- Needed: 40 a year, two for each indoor exhibition robot.
- One of four uprights between the base and the shoulder plate; the front pair also holds a monitor.
- Heights from the top of its foot plate: shoulder plate's underside at 790.4; 20 mm wide braces to the other posts centred at 127 and 780 across the robot, and at 127 and 522 along it.
- Monitor bracket: stands 1 mm off the outer side, on the rims of its thread inserts, with M5 screws on the post's centre line at 337 and 412. The inside can't be reached once the frame is welded.
- Loads: 20 N sideways at the top, its share of a visitor's push, and half of a 27 N monitor.

Between the braces at 127 and 780 the post bends as a clamped column, so its joints see about 20 N x 0.327 m = 6.5 N m. Square tube of 20 x 20 x 2 in S235 stays under 10 MPa there. Strength is no issue, and the flat sides matter more: the 20 mm braces butt against them and are welded without notching, and the monitor bracket's inserts seat flat.

The tube is sawn square to 790.4. Two 7 mm holes go through the outer wall only, for M5 blind rivet nuts. These are set from outside, which suits a closed tube. The holes lie nearer the middle of the long bay, where the bending moment is smaller than at the joints.

CAD program (build123d, mm):

```python
"""Front post."""

from collections import namedtuple
from build123d import *

RivetNut = namedtuple("RivetNut", "d hole head rim length thread")  # what is screwed on stands on its rim
HEAVY = 4.76
PLATE = 3.04
TUBE = 20
TUBE_WALL = 2
TUBE_R = 2.5
NUT_M5 = RivetNut(5, 7, 10, 1, 13, 5.5)
DECK_Z = 130
DECK_TOP = DECK_Z + PLATE
POST_Z = DECK_TOP + HEAVY
SHOULDER_PLATE_TOP = 933
SHOULDER_PLATE_Z = SHOULDER_PLATE_TOP - HEAVY
POST_L = SHOULDER_PLATE_Z - POST_Z
SCREEN_SCREW_ZS = (475, 550)
FRONT_POST_HOLES = [z - POST_Z for z in SCREEN_SCREW_ZS]
length = POST_L
wall = TUBE_WALL
holes = FRONT_POST_HOLES
nut = NUT_M5

with BuildPart() as tube:
    with BuildSketch():
        RectangleRounded(TUBE, TUBE, TUBE_R)
        RectangleRounded(TUBE - 2 * wall, TUBE - 2 * wall, TUBE_R - wall, mode=Mode.SUBTRACT)
    extrude(amount=length)
    for z in holes:
        with Locations(Plane.YZ.offset(TUBE / 2) * Pos(0, z)):
            Hole(nut.hole / 2, TUBE / 2)

result = tube.part
```
